A 17 g motor slides into a gearbox neck, and something has to keep it there when the car hits a wall, a pull of about 1 N. It must go on by hand and come off again. From the motor's front face, going back: the neck is 17.4 mm over its flats and ends at 11.6. Each flat has a hook, 5 mm wide and 1.2 high, from 4.6 (steep side) to 8.8. The motor is 15.1 mm over the same flats and ends at 25, where a 9.8 mm boss stands out 2.2 mm. On one flat, two solder tags, 2.2 mm wide, stick out 3.3 mm at 22, each 5.4 mm off the middle. 40,000 a year, indoors.

With only 1 N to hold, ease of fitting decides. The strap is a U of soft polythene (LDPE), 0.9 mm thick, moulded in its final shape. It passes behind the motor and hooks on both flats of the neck.

Each leg has a window 5.4 mm wide. The 2.4 mm bar at its end bears on the hook's steep side. To pass the hook, a leg bends out 1.2 mm over some 20 mm, a strain of 3 x 0.9 x 1.2 / (2 x 20²) = 0.4 %, which LDPE takes any number of times. The leg on the tags' side bends more on its way there: its wide end does not pass between the tags, which are 8.6 mm apart, and must be lifted over them. That takes up to 2.6 mm some 12 mm from the back, a strain of 3 x 0.9 x 2.6 / (2 x 12²) = 2.4 %, which so soft a plastic also takes for the few times that the strap is fitted.

Along the motor the legs are at most 7.4 mm wide, which leaves about 1 mm to each solder tag. At the neck they widen to 10.6 mm to make room for the windows, and step out to follow the thicker neck.

At the back, a ring with a 10 mm hole fits round the motor's boss and keeps the strap centred.

CAD program (FreeCAD, mm):

```python
"""Motor strap. It passes behind the end cap and hooks on both flats of the neck.

The origin is on the motor's axis in its front face; the motor's back is toward -z, and its flats lie across y.
BOX_BACK (the motor's front face) and HOOK_X (the hook's steep side) count from the gearbox's output axis.
"""

import math

import FreeCAD as App
import Part
from FreeCAD import Vector

BOX_BACK = -25.8
NECK_L = 11.6
NECK_T = 17.4
HOOK_X = -30.4
HOOK_L = 4.2
HOOK_W = 5
RUN_PLAY = 0.2
MOTOR_FLATS = 15.1
MOTOR_L = 25
CAP_BOSS_D = 9.8
CAP_ROUND = 1.5
STRAP_T, STRAP_W, STRAP_END_W, STRAP_RING_D, STRAP_BAR, STRAP_STEP, STRAP_SPLAY, STRAP_LEAN = 0.9, 7.4, 10.6, 13.6, 2.4, 3, 0.15, 0.6


def flatted(d, flats):
    """A circle with two flats across y."""
    r, y = d / 2, flats / 2
    x = math.sqrt(r**2 - y**2)
    return Part.Face(Part.Wire([
        Part.Arc(Vector(x, -y, 0), Vector(r, 0, 0), Vector(x, y, 0)).toShape(),
        Part.LineSegment(Vector(x, y, 0), Vector(-x, y, 0)).toShape(),
        Part.Arc(Vector(-x, y, 0), Vector(-r, 0, 0), Vector(-x, -y, 0)).toShape(),
        Part.LineSegment(Vector(-x, -y, 0), Vector(x, -y, 0)).toShape(),
    ]))


STRAP_END_Z = HOOK_X - BOX_BACK + STRAP_BAR


def strap_line(out):
    """One leg of the strap's inner (out = 0) or outer face, as (y, z) from the motor's back to the hook."""
    return [(MOTOR_FLATS / 2 + out, -MOTOR_L - out), (MOTOR_FLATS / 2 + STRAP_SPLAY + out, -NECK_L - STRAP_STEP - out / 4),
            (NECK_T / 2 + out, -NECK_L - out / 4), (NECK_T / 2 + STRAP_SPLAY + out, STRAP_END_Z)]


def strap_side(out):
    """The space inside the strap's inner or outer face."""
    line = strap_line(out)
    points = [Vector(-STRAP_END_W, y, z) for y, z in line + [(-y, z) for y, z in reversed(line)]]
    side = Part.Face(Part.makePolygon(points + points[:1])).extrude(Vector(2 * STRAP_END_W, 0, 0))
    corners = [e for e in side.Edges
               if abs(e.CenterOfMass.z + MOTOR_L + out) < 0.01 and abs(e.CenterOfMass.x) < 0.01]
    return side.makeFillet(CAP_ROUND + out, corners)


def strap_plan():
    """The legs, seen square to the motor's flats."""
    edge = [(STRAP_W / 2 - STRAP_LEAN, -MOTOR_L - STRAP_T), (STRAP_W / 2, -NECK_L - STRAP_STEP), (STRAP_END_W / 2 - STRAP_LEAN, -NECK_L), (STRAP_END_W / 2, STRAP_END_Z)]
    points = [Vector(x, -NECK_T, z) for x, z in edge + [(-x, z) for x, z in reversed(edge)]]
    return Part.Face(Part.makePolygon(points + points[:1])).extrude(Vector(0, 2 * NECK_T, 0))


back = -MOTOR_L - STRAP_T
strap = strap_side(STRAP_T).cut(strap_side(0)).common(strap_plan())
end_corners = [e for e in strap.Edges
               if abs(e.CenterOfMass.z - STRAP_END_Z) < 0.01 and abs(abs(e.CenterOfMass.x) - STRAP_END_W / 2) < 0.01]
strap = strap.makeFillet(STRAP_BAR / 2, end_corners)

ring = flatted(STRAP_RING_D, MOTOR_FLATS - 2 * CAP_ROUND).extrude(Vector(0, 0, STRAP_T))
strap = strap.fuse(ring.translated(Vector(0, 0, back))).removeSplitter()
strap = strap.cut(Part.makeCylinder((CAP_BOSS_D + RUN_PLAY) / 2, STRAP_T, Vector(0, 0, back)))

hook_w, hook_l = HOOK_W + 2 * RUN_PLAY, HOOK_L + 2 * RUN_PLAY
strap = strap.cut(Part.makeBox(hook_w, 2 * NECK_T, hook_l, Vector(-hook_w / 2, -NECK_T, HOOK_X - BOX_BACK - hook_l)))

result = strap.removeSplitter()
Part.show(result)
```
